A drive wheel must take its torque from a gearmotor without loading the gearbox. Design the axle between them. Distances run outboard from the motor's mounting face.

- Motor shaft: 8 mm, ends at 15, with a flat 0.5 deep from 5 onwards. A 2 mm pilot surrounds its root.
- Housing: bore 24 mm up to 17, then two bearings 12 x 28 x 8 up to 33. A 5.5 mm hole in its side, at 9.5, lets a key in.
- A spacer, 12 x 16 x 2, follows the bearings.
- Wheel hub: bore 12, from 35 to 46, keyway 4 wide and 1.8 deep for a key 4 x 4 x 10. A washer with a 5.3 mm hole lies on its outer end.
- Torque: 3 N m peak, both ways.
- Wheel load: 100 N, acting at 30.
- The wheel must come off for service.

Two per robot, 2,000 a year.

The wheel load acts at 30 mm, between the outer faces of the bearings, so bending is slight and torque decides. The axle is turned in free-cutting steel with its bearing seats in one chucking, so they run true.

The inner end has an 8 mm bore, 12 deep, for the motor shaft. An M4 set screw at 9.5, under the housing's hole, bears on the flat. A collar of 19.6 mm gives that screw 5.8 mm of thread and still clears the 24 mm bore. A 16 mm shoulder at 17 stops the first bearing.

The 12 mm journal ends at 45.5, half a millimetre inside the hub, so the end washer clamps hub, spacer and bearings together. An M5 thread takes its screw.

The keyway is 2.5 mm deep and leaves 1 mm over that thread. Torsion there is about 19 MPa before the notch effect, taken on the 9.5 mm that the keyway leaves, less the thread. The weak link is the set screw on the flat at 3 N m, which needs a test.

CAD program (CadQuery, mm):

```python
"""Axle."""

import math
import cadquery as cq

PLATE = 3
ARM_X = 100
MOTOR_SHAFT = 8
WHEEL_BEARING = (12, 28, 8)
HOUSING_L = 30
HUB_X = 135
HUB_L = 11
KEY = 4
KEY_L = 10
SET_SCREW_Z = 9.5
HOUSING_END = ARM_X + PLATE + HOUSING_L

PITCH = {3: 0.5, 4: 0.7, 5: 0.8, 6: 1}


def tapped(body, d, mouth, depth):
    """Blind threads, drilled three pitches deeper than they are tapped."""
    start = cq.Workplane("XY", origin=(0, 0, mouth))
    thread = start.circle(d / 2).extrude(depth)
    drill = start.circle((d - PITCH[d]) / 2).extrude(depth + math.copysign(3 * PITCH[d], depth))
    return body.cut(thread).cut(drill)


def turn(profile):
    """Revolves a profile of (diameter, z) points about z."""
    return (
        cq.Workplane("XZ")
        .polyline([(d / 2, z) for d, z in profile])
        .close()
        .revolve(360, (0, 0, 0), (0, 1, 0))
    )


AXLE_SEAT, AXLE_END = HOUSING_END - 2 * WHEEL_BEARING[2] - ARM_X, HUB_X + HUB_L - 0.5 - ARM_X
AXLE = [(19.6, 3.5), (19.6, 15), (16, 15), (16, AXLE_SEAT), (WHEEL_BEARING[0], AXLE_SEAT), (WHEEL_BEARING[0], AXLE_END - 0.5), (WHEEL_BEARING[0] - 1, AXLE_END)]
AXLE_BORE_DEPTH = 12
AXLE_THREAD = 10
KEY_Z = HUB_X - ARM_X + HUB_L / 2

axle = turn([*AXLE, (0, AXLE_END), (0, AXLE[0][1])])
axle = axle.cut(cq.Workplane("XY").circle(MOTOR_SHAFT / 2).extrude(AXLE[0][1] + AXLE_BORE_DEPTH))
axle = axle.cut(cq.Workplane("YZ", origin=(0, 0, SET_SCREW_Z)).circle(4 / 2).extrude(12))
axle = tapped(axle, 5, AXLE_END, -AXLE_THREAD)

key_floor = WHEEL_BEARING[0] / 2 - 2.5
axle = axle.cut(
    cq.Workplane("YZ", origin=(key_floor, 0, KEY_Z + KEY_L / 2))
    .slot2D(2 * KEY_L, KEY, 90)
    .extrude(8 - key_floor)
)

result = axle
```
